For the outside of a robot's left track: a support for the outer ends of its axles.

- Datum: the face toward the track; y rearward from midway between the wheels, z from their axes, 105 mm above the glass.
- Drive end (304.5, 0): bearing housing on the inner side, four M5 on a 66 circle, two of them level with the axis. The shaft centres it before it is tightened. The bearing is 35 mm outside; the shaft's end washer, 22 mm, lies in the plate's plane.
- Idler: M10 stud slides from y −350 to −270 at z 0. Its tensioner has M5 screws at (−230, ±17).
- Cross beams: M5 at y −105 ± 12 and 95 ± 12, z 11 and 35.
- Stays: M5 at (−5, −2) and (−5, 25).
- The belt's edge runs 21.5 mm inboard.
- Each axle end brings 320 N. Keep 30 mm off the glass.
- Wet, gritty; 200 a year.

All interfaces lie in one plane, so this is a laser-cut plate of 3 mm 5052, with round ends 90 mm high. A long plate held mainly at two beams would flex sideways, so its top edge is bent inboard as a 20 mm flange. The flange ends 4.5 mm short of the belt's edge.

The shaft, not the plate, sets the housing's position. Its M5 screws therefore pass through 6 mm holes. The 29 mm eye lets the shaft's 22 mm washer through, but still covers the rim of the 35 mm bearing and keeps it in.

A 100 mm slot lets the idler's stud slide. The lower edge stands 60 mm above the glass, and is raised another 16 mm along the middle. Powder coat protects the plate.

The part in FreeCAD (millimetres):

```python
"""Left side plate."""

import math
import FreeCAD as App
import Part
from FreeCAD import Vector

THICK = 3
CLEAR = {3: 3.4, 4: 4.5, 5: 5.5, 6: 6.6, 10: 10.5}
CLINCH = {4: (5.4, 7.9, 2), 5: (6.4, 8.7, 2), 6: (8.7, 11, 4)}  # hole, body, height
AXLE_Z = 105
TRACK_TOOTH = (14, 1.4, 6, 4.55)  # HTD 14M: pitch, land inside the pitch line, height, radius
TRACK_TEETH = 129
WHEEL_TEETH = 42
WHEEL_Y = (TRACK_TEETH - WHEEL_TEETH) * TRACK_TOOTH[0] / 4
TOP_FLANGE = 20
BEAM_Y = (-105, 95)
BEAM_Z = 128
BEAM_SCREWS = 24
STAY_Y = -5
STAY_Z = (103, 130)
PLATE_R, PLATE_FRONT, PLATE_TOP, PLATE_FLANGE_Y = 45, -380, 156, (-295, 255)
WAIST_Y, WAIST_RISE, WAIST_RUN = (-135, 120), 16, 25
SLOT_Y, SLOT_L = -310, 100
BLOCK_Y = -230
BLOCK_SCREWS = 34
HOUSING_PCD = 66
HOUSING_EYE = 29
HOUSING_HOLE = 6
X = Vector(1, 0, 0)
SIDES = (1, -1)  # left, right


def sin(a):
    return math.sin(math.radians(a))


def cos(a):
    return math.cos(math.radians(a))


def tan(a):
    return math.tan(math.radians(a))


def grid(w, h):
    return [(a * w / 2, b * h / 2) for a in SIDES for b in SIDES]


def ring(d, count, start=0):
    return [(d / 2 * cos(start + k * 360 / count), d / 2 * sin(start + k * 360 / count)) for k in range(count)]


def back(t, angle=90, radius=None):
    """From a bend's outer corner back to where it starts."""
    return (t + (radius or t)) * tan(abs(angle) / 2)


def slot(x, a, b, r, waist=()):
    """A face with round ends about y = a and y = b; waist: points (y, z) along its lower side."""
    low = [Vector(x, y, z) for y, z in [(a, -r), *waist, (b, -r)]]
    edges = [Part.LineSegment(p, q).toShape() for p, q in zip(low, low[1:])]
    edges.append(Part.Arc(low[-1], Vector(x, b + r, 0), Vector(x, b, r)).toShape())
    edges.append(Part.LineSegment(Vector(x, b, r), Vector(x, a, r)).toShape())
    edges.append(Part.Arc(Vector(x, a, r), Vector(x, a - r, 0), low[0]).toShape())
    return Part.Face(Part.Wire(edges))


def flange(y0, y1, z, t, length):
    """The bend and the flange along the plate's top edge, folded towards -x."""
    def bend(r, angle):
        return Vector(-t + r * cos(angle), y0, z + r * sin(angle))

    end = t - length
    inner, outer = t, 2 * t
    a, b = Vector(end, y0, z + outer), Vector(end, y0, z + inner)
    profile = Part.Wire([
        Part.LineSegment(bend(inner, 0), bend(outer, 0)).toShape(),
        Part.Arc(bend(outer, 0), bend(outer, 45), bend(outer, 90)).toShape(),
        Part.LineSegment(bend(outer, 90), a).toShape(),
        Part.LineSegment(a, b).toShape(),
        Part.LineSegment(b, bend(inner, 90)).toShape(),
        Part.Arc(bend(inner, 90), bend(inner, 45), bend(inner, 0)).toShape(),
    ])
    solid = Part.Face(profile).extrude(Vector(0, y1 - y0, 0))
    corners = [e for e in solid.Edges
               if abs(e.CenterOfMass.x - end) < 1e-4 and abs(e.BoundBox.ZLength - t) < 1e-3 and e.BoundBox.YLength < 1e-3]
    return solid.makeFillet(2, corners)


def pierce(spots, d):
    """Holes through the plate."""
    return [Part.makeCylinder(d / 2, THICK + 2, Vector(-1, y, z), X) for y, z in spots]


def both(w):
    return (-w / 2, w / 2)


nose, high, (y0, y1), (w0, w1) = PLATE_FRONT + PLATE_R, PLATE_TOP - AXLE_Z - back(THICK), PLATE_FLANGE_Y, WAIST_Y

waist = [(w0 - WAIST_RUN, -PLATE_R), (w0, WAIST_RISE - PLATE_R), (w1, WAIST_RISE - PLATE_R), (w1 + WAIST_RUN, -PLATE_R)]
plate = slot(0, nose, WHEEL_Y, PLATE_R, waist).extrude(X * THICK)
part = plate.fuse(flange(y0, y1, high, THICK, TOP_FLANGE)).removeSplitter()

reach = (SLOT_L - CLEAR[10]) / 2
holes = [slot(-1, SLOT_Y - reach, SLOT_Y + reach, CLEAR[10] / 2).extrude(X * (THICK + 2))]
holes += pierce([(WHEEL_Y, 0)], HOUSING_EYE)
holes += pierce([(y + u, BEAM_Z - AXLE_Z + v) for y in BEAM_Y for u, v in grid(BEAM_SCREWS, BEAM_SCREWS)], CLEAR[5])
holes += pierce([(WHEEL_Y + u, v) for u, v in ring(HOUSING_PCD, 4)], HOUSING_HOLE)
holes += pierce([(BLOCK_Y, v) for v in both(BLOCK_SCREWS)], CLINCH[5][0])
holes += pierce([(STAY_Y, z - AXLE_Z) for z in STAY_Z], CLEAR[5])

result = part.cut(holes).removeSplitter()
Part.show(result)
```
